Background: a worn device reads the thumb's pose through a hinged link. This piece ties the end of that link to the thumb, just behind the nail.

- Datum: the hinge axis, across the thumb, at the middle of the 0.2 mm gap between link and cuff.
- The link's boss has a 3.3 mm radius. The link, 4.2 mm thick, must swing 100° either way from upright.
- The link holds a steel pin with a 3.16 mm journal. The pin's 4.2 mm head, 0.7 mm thick, has its underside 3.8 mm from the link's face and should be sunk.
- The hinge lies no more than 9 mm above the skin.
- Thumbs up to 76 mm round; a strap 8 mm wide and 1 mm thick, sewn at one side and doubled back at the other.
- Loads: a 20 N tug on the strap and a 5 N sideways push.
- Sweat, room temperature; 20 a year.

The cuff is a curved saddle with one lug, printed in PLA. It stands on end, so that the face on the skin is smooth and the curve lies within the layers.

The saddle has an 18.5 mm inner radius, is 3 mm thick and 12.4 mm long, and spans about 26 mm. The hinge lies 7.6 mm above the skin. That leaves 4.6 mm to the saddle's top, so the link's 3.3 mm boss clears it by 1.3 mm. The lug's foot spreads in under that boss and clears its rim by 0.4 mm.

At each side a slot leaves a bar for the strap. The doubled strap turns a 20 N tug into 40 N. On a 3.4 mm bar that is 40 × 8.6/8/3.86 = 11 MPa across the layers, where PLA bears about 25. Both roots are filleted, because the bar stands across the layers.

The lug carries a 3.2 mm running hole, 3.5 mm long, and a 0.9 mm sink for the pin's head. Its foot spreads into the saddle to carry the side push.

The part in CadQuery (millimetres):

```python
"""Thumb cuff."""

import math
import cadquery as cq

BOSS_D, FREE_BOSS, SINK_RIM_R, SIDE_PLAY = 6.6, 4.4, 0.7, 0.2
PIVOT_HOLE, SINK_D, SINK_DEPTH = 3.2, 4.5, 0.9
PIVOT_LEAD = 0.2
SADDLE_T, SADDLE_L, SADDLE_HALF, SADDLE_EDGE, SKIN = 3.0, 12.4, 35, 0.6, 7.6
CUFF_BAR_ANGLE, CUFF_BAR_D, CUFF_BAR_ROOT, CUFF_SLOT, CUFF_SLOT_R = math.radians(30), 3.4, 0.3, 1.5, 0.9  # under the strap
STRAP_SLOT = 8.6

radius, middle_x = 18.5, 1.0
bar_x = (radius + SADDLE_T / 2) * math.sin(CUFF_BAR_ANGLE)
bar_z = (radius + SADDLE_T / 2) * math.cos(CUFF_BAR_ANGLE) - SKIN - radius
flat = SIDE_PLAY / 2
lug_x = flat + FREE_BOSS / 2


def saddle_point(r, angle):
    """Point of the saddle's section at radius r, angle degrees from the middle."""
    a = math.radians(angle)
    return (middle_x + r * math.sin(a), -SKIN - radius + r * math.cos(a))


def rounded_rect(width, height, r):
    """Rectangle with round corners."""
    return cq.Sketch().rect(width, height).vertices().fillet(r)


outer_r = radius + SADDLE_T
cuff = (
    cq.Workplane("XZ")
    .moveTo(*saddle_point(outer_r, -SADDLE_HALF))
    .threePointArc(saddle_point(outer_r, 0), saddle_point(outer_r, SADDLE_HALF))
    .tangentArcPoint(saddle_point(radius, SADDLE_HALF), relative=False)
    .threePointArc(saddle_point(radius, 0), saddle_point(radius, -SADDLE_HALF))
    .tangentArcPoint(saddle_point(outer_r, -SADDLE_HALF), relative=False)
    .close()
    .extrude(SADDLE_L / 2, both=True)
    .faces("|Y")
    .edges()
    .fillet(SADDLE_EDGE)
)

# At each side a slot with round corners, and between its two prongs a bar for the strap, filleted at both roots
bar_r, root_r = CUFF_BAR_D / 2, CUFF_BAR_D / 2 + CUFF_BAR_ROOT
bar_end, end_r = STRAP_SLOT / 2 + SADDLE_EDGE, SADDLE_EDGE - 0.1
bar = (
    cq.Workplane("XY")
    .lineTo(bar_r, 0)
    .lineTo(bar_r, STRAP_SLOT / 2 - CUFF_BAR_ROOT)
    .tangentArcPoint((root_r, STRAP_SLOT / 2), relative=False)
    .lineTo(root_r, bar_end - end_r)
    .tangentArcPoint((root_r - end_r, bar_end), relative=False)
    .lineTo(0, bar_end)
    .close()
    .revolve(360, (0, 0), (0, 1))
    .mirror("XZ", union=True)
)
for side in (-1, 1):
    slot = (
        cq.Workplane("XY", origin=(middle_x + side * (bar_x - CUFF_BAR_D / 2 - CUFF_SLOT + 5), 0, bar_z))
        .placeSketch(rounded_rect(10, STRAP_SLOT, CUFF_SLOT_R))
        .extrude(5, both=True)
    )
    cuff = cuff.cut(slot).union(bar.translate((middle_x + side * bar_x, 0, bar_z)))

# The lug is as wide as its boss, and stands on a foot that spreads into the saddle
lug_section = rounded_rect(FREE_BOSS, BOSS_D - 0.4, 1.2)
foot_section = rounded_rect(FREE_BOSS + 3, BOSS_D + 3, 2.4)
foot = (
    cq.Workplane("XY")
    .placeSketch(
        lug_section.moved(cq.Location(cq.Vector(lug_x, 0, -BOSS_D / 2 - 0.4))),
        foot_section.moved(cq.Location(cq.Vector(lug_x - 1.2, 0, SADDLE_T / 2 - SKIN))),
    )
    .loft()
)
lug = cq.Workplane("XY", origin=(lug_x, 0, 0)).placeSketch(lug_section).extrude(-BOSS_D / 2 - 0.4)
boss = (
    cq.Workplane("YZ", origin=(flat, 0, 0))
    .circle(BOSS_D / 2)
    .extrude(FREE_BOSS)
    .faces(">X")
    .edges()
    .fillet(SINK_RIM_R)
)

# The running hole with a sink for the pin's head
r, floor = PIVOT_HOLE / 2, FREE_BOSS - SINK_DEPTH
hole = (
    cq.Workplane("XY", origin=(flat, 0, 0))
    .polyline([
        (0, 0),
        (0, r),
        (floor - PIVOT_LEAD, r),
        (floor, r + PIVOT_LEAD),
        (floor, SINK_D / 2),
        (FREE_BOSS, SINK_D / 2),
        (FREE_BOSS, 0),
    ])
    .close()
    .revolve(360, (0, 0), (1, 0))
)

result = cuff.union(foot).union(lug).union(boss).cut(hole)
```
